- Front wall of a vacuum oven's case. It frames the chamber's mouth and carries door, latch catch and control column.
- Datum: middle of the lower edge, seen from the front; x right, z up.
- The chamber, 510 x 505 mm outside with R45 corners, passes through at x = 75, z = 328.5. It is stainless, reaches 180 °C and must not touch.
- Skins lie 807 mm apart at the sides and 655.5 mm up. The base's rim stands behind the lowest 40 mm.
- A partition joins the rear face at x = -265 to -245.
- Column: 147 mm wide, middle at x = -331.5. Lines and wires enter it from behind; 4.2 mm screws at x = -376.5 and -286.5, z = 65 and 615.
- Hinges: M8 screws at x = 366 and 388, z = 21 and 636. The door weighs about 25 kg, centred 315 mm from its pins.
- Catch: M10 thread at x = -223, z = 296.5, pulled forward with 153 N.
- Tapped plates 10 mm thick lie behind hinges and catch.
- Door cable: 16 mm bushing at x = 290, z = 50.
- 1,000 a year.

One sheet of 2 mm DC01 steel, laser-cut and folded, holds hinges, catch and column in place to each other. Flanges 20 mm deep along the top and both sides fold rearward and lap the skins. The side flanges start 41 mm up, just clear of the base's rim.

The chamber's opening is 514 x 509 mm with R47 corners, which leaves 2 mm all round. From 20 to 180 °C the chamber widens by 510 x 17e-6 x 160 = 1.4 mm, so it stays clear.

A 118 x 510 mm opening serves the column. Between the two openings a post 92.5 mm wide remains, for the catch and the partition.

With the door open at a right angle, its weight pulls the upper hinge forward with about 25 x 9.81 x 315/615 = 126 N. An M8 thread would have under two turns in 2 mm of sheet. The hinge and catch holes are therefore plain, 9 and 10.5 mm, and the tapped plates behind take the pull.

The wall is powder-coated after welding.

The model, in FreeCAD:

```python
"""Front, laid flat: y here is the brief's z, up from the lower edge. The outer face is z = 0, and the flanges fold toward -z."""

import math

import FreeCAD as App
import Part
from FreeCAD import Vector

W, H = 810, 657
CASTOR_H = 70
ZC = CASTOR_H + H / 2
SKIN, WALL, LAP = 1.5, 2, 20  # outer sheet, end walls, spot-welded laps; each bends at one thickness
BASE_RIM = 40
DOOR_W = 660
COLUMN_W = 147
XC, XK = (W - DOOR_W) / 2, (COLUMN_W - W) / 2  # middles of door and column
STAY_Z, STAY_X = (135, 685), 45  # the column's screws
ROOM_W = 500
ROOM_H = 495
ROOM_R = 40
ROOM_T = 5
OUT_X, OUT_Z = ROOM_W / 2 + ROOM_T, ROOM_H / 2 + ROOM_T
HINGE_MID = 377
HINGE_SCREW = 21
HINGE_PITCH = 22
HINGE_SCREWS = [(HINGE_MID + u * HINGE_PITCH / 2, ZC + s * (H / 2 - HINGE_SCREW)) for s in (1, -1) for u in (-1, 1)]
XH = -223
POST_DROP = 32
DOOR_CABLE = (290, 120)


def flange(length, depth, t, r):
    """A flange that leaves the sheet along the x axis and folds down."""
    def p(y, z):
        return Vector(-length / 2, y, z)

    R, c = r + t, math.sqrt(0.5)
    profile = Part.Wire([
        Part.Arc(p(0, 0), p(R * c, R * c - R), p(R, -R)).toShape(),
        Part.makeLine(p(R, -R), p(R, -depth)),
        Part.makeLine(p(R, -depth), p(r, -depth)),
        Part.makeLine(p(r, -depth), p(r, -R)),
        Part.Arc(p(r, -R), p(r * c, r * c - R), p(0, -t)).toShape(),
        Part.makeLine(p(0, -t), p(0, 0)),
    ])
    return Part.Face(profile).extrude(Vector(length, 0, 0))


def window(x, z, width, height, r):
    """A rounded opening through the wall, with its middle at x and at height z above the floor."""
    box = Part.makeBox(width, height, WALL, Vector(x - width / 2, z - CASTOR_H - height / 2, -WALL))
    corners = [e for e in box.Edges if e.BoundBox.ZLength > WALL / 2]
    return box.makeFillet(r, corners)


def holes(points, d, depth=20):
    """Holes through the wall, at points given by x and height above the floor."""
    return [Part.makeCylinder(d / 2, depth, Vector(x, z - CASTOR_H, -depth / 2)) for x, z in points]


def end_wall():
    """Front or back of the case, with its origin on the lower edge; the base's rim stands where the side flanges end."""
    w, h, bend = W - 2 * SKIN - 4 * WALL, H - SKIN - 2 * WALL, BASE_RIM + 1
    sheet = Part.makeBox(w, h, WALL, Vector(-w / 2, 0, -WALL))
    flanges = [flange(w, LAP, WALL, WALL).translated(Vector(0, h, 0))]
    for s in (-1, 1):
        side = flange(h - bend, LAP, WALL, WALL)
        side.Placement = App.Placement(Vector(s * w / 2, (h + bend) / 2, 0), App.Rotation(Vector(0, 0, 1), -90 * s))
        flanges.append(side)
    wall = sheet.multiFuse(flanges).removeSplitter()
    for x in (-w / 2, w / 2):
        wall = wall.cut(Part.makeBox(WALL, 2 * bend, 3 * WALL, Vector(x - WALL / 2, -bend, -1.5 * WALL)))
    return wall


wall = end_wall()
cuts = [
    window(XC, ZC, 2 * OUT_X + 4, 2 * OUT_Z + 4, ROOM_R + ROOM_T + 2),
    window(XK - 2, sum(STAY_Z) / 2, 118, 510, 10),  # lines and wires pass into the column
]
cuts += holes(HINGE_SCREWS, 9)
cuts += holes([(XK + s * STAY_X, z) for z in STAY_Z for s in (-1, 1)], 4.8)
cuts += holes([(XH, ZC - POST_DROP)], 10.5)
cuts += holes([DOOR_CABLE], 16)
for tool in cuts:
    wall = wall.cut(tool)

result = wall.removeSplitter()
Part.show(result)
```
